In a robot's wrist, a belt pulley drives a small bevel pinion through this shaft. It turns at up to 930 rpm, both ways, and carries 4 N m at peak.

Positions count along the axis from the pinion-side face of the first bearing:
- Bevel pinion: bore 10, keyed 3 × 3, hub from −8.5 to −0.5, then a 0.5 shim. Its teeth push sideways with 400 N at −5.7.
- Ball bearings 10 × 26 × 8 at 0 to 8 and 17 to 25.
- Lip seal for a 12 mm shaft at 8.3 to 15.3; grease on the pinion side.
- A 0.5 shim at 25, then the pulley: bore 10, keyed 3 × 3, hub from 25.5 to 33.5. The belt pulls over the second bearing.
- Each hub is drawn up from its end by a central M4 screw and a washer.
- The shim behind the pinion sets the mesh.
- 1,500 a year.

The bearings and hubs all have 10 mm bores and the seal needs 12, so the shape is a 12 mm collar, 9 mm long, between two 10 mm ends. The collar is the seal's track and also the shoulder for both bearings.

It is turned from heat-treated 42CrMo4; seats and track are ground. The bearing seats are 10.01 mm for a press fit, and the hub seats 9.99, so that pinion and pulley slide on by hand when the shims are changed.

The shaft is 41.4 mm long and ends 0.3 mm inside each hub. So the end screws clamp hub, shim and inner ring against the collar, and not the washer against the shaft. Each end has an M4 thread, 10 mm deep.

The keyways are 1.8 mm deep. At 4 N m a key presses with 4 / 0.005 = 800 N on 1.8 × 5 mm, or 89 MPa. Torsion in the keyed end is about 40 MPa.

The part in FreeCAD (millimetres):

```python
"""Input shaft, along z with the pinion's end down; the brief's zero, the pinion-side face of the first bearing, is at z = 63.5."""

import FreeCAD as App
import Part
from FreeCAD import Vector

TIGHT = 0.02
PITCH = {4: 0.7}
NEEDLE_BEARING_BORE = 12  # a size shared with another shaft of the wrist; here it is the collar's diameter
B_6000 = (10, 26, 8)
HUB_SEAT = 5 - TIGHT / 5
SHAFT_SEAT = 5 + TIGHT / 4
JOURNAL = NEEDLE_BEARING_BORE / 2
INPUT_BEARINGS = (63.5, 80.5)
SHIM = (10, 16, 0.5)
PINION_HUB = (55, 63)
PULLEY_HUB = (89, 97)
DRAW = 0.3
HUB_KEY = (3, 3.2, 6.2)
WAVE_WASHER = (21.4, 25.6, 0.3, 1.4)
LAND = (INPUT_BEARINGS[0] + B_6000[2], INPUT_BEARINGS[1] - WAVE_WASHER[3])  # ends of the housing's land between the bearings, which holds the seal; the shaft's collar starts at the first end and runs on to the second bearing
INPUT_ENDS = (PINION_HUB[0] + DRAW, PULLEY_HUB[1] - DRAW)
INPUT_SHAFT = [(0, INPUT_ENDS[0], 0), (HUB_SEAT, INPUT_ENDS[0], 0.3), (HUB_SEAT, INPUT_BEARINGS[0], 0), (SHAFT_SEAT, INPUT_BEARINGS[0], 0), (SHAFT_SEAT, LAND[0], 0), (JOURNAL, LAND[0], 0.2),
               (JOURNAL, INPUT_BEARINGS[1], 0.3), (SHAFT_SEAT, INPUT_BEARINGS[1], 0), (SHAFT_SEAT, PULLEY_HUB[0] - SHIM[2], 0), (HUB_SEAT, PULLEY_HUB[0] - SHIM[2], 0),
               (HUB_SEAT, INPUT_ENDS[1], 0.3), (0, INPUT_ENDS[1], 0)]


def chamfered(profile):
    """The points of a turned profile (radius, z, chamfer)."""
    points, out = [Vector(r, 0, z) for r, z, _ in profile], []
    for k, p in enumerate(points):
        size = profile[k][2]
        if size:
            for q in (points[k - 1], points[(k + 1) % len(points)]):
                out.append(p + (q - p).normalize() * size)
        else:
            out.append(p)
    return out


def turned(profile):
    points = chamfered(profile)
    face = Part.Face(Part.makePolygon(points + points[:1]))
    return face.revolve(Vector(0, 0, 0), Vector(0, 0, 1), 360)


def tap(level, inward, size, depth):
    """A tapped hole on the shaft's axis, with its core drilled two pitches deeper."""
    start, direction = Vector(0, 0, level), Vector(0, 0, inward)
    thread = Part.makeCylinder(size / 2, depth, start, direction)
    core = Part.makeCylinder(size / 2 - PITCH[size] / 2, depth + 2 * PITCH[size], start, direction)
    return thread.fuse(core).removeSplitter()


def keyway(z0, z1, depth):
    """A round-ended slot along z, from the key's floor outward along +x."""
    x, r = HUB_KEY[1], HUB_KEY[0] / 2
    a, b = Vector(x, -r, z0 + r), Vector(x, -r, z1 - r)
    c, d = Vector(x, r, z1 - r), Vector(x, r, z0 + r)
    wire = Part.Wire([
        Part.LineSegment(a, b).toShape(),
        Part.Arc(b, Vector(x, 0, z1), c).toShape(),
        Part.LineSegment(c, d).toShape(),
        Part.Arc(d, Vector(x, 0, z0), a).toShape(),
    ])
    return Part.Face(wire).extrude(Vector(depth, 0, 0))


result = turned(INPUT_SHAFT)
for tool in (
    tap(INPUT_ENDS[0], 1, 4, 10),
    tap(INPUT_ENDS[1], -1, 4, 10),
    keyway(PINION_HUB[0] - 2, PINION_HUB[1], 2),
    keyway(PULLEY_HUB[0], PULLEY_HUB[1] + 2, 2),
):
    result = result.cut(tool)
result = result.removeSplitter()
Part.show(result)
```
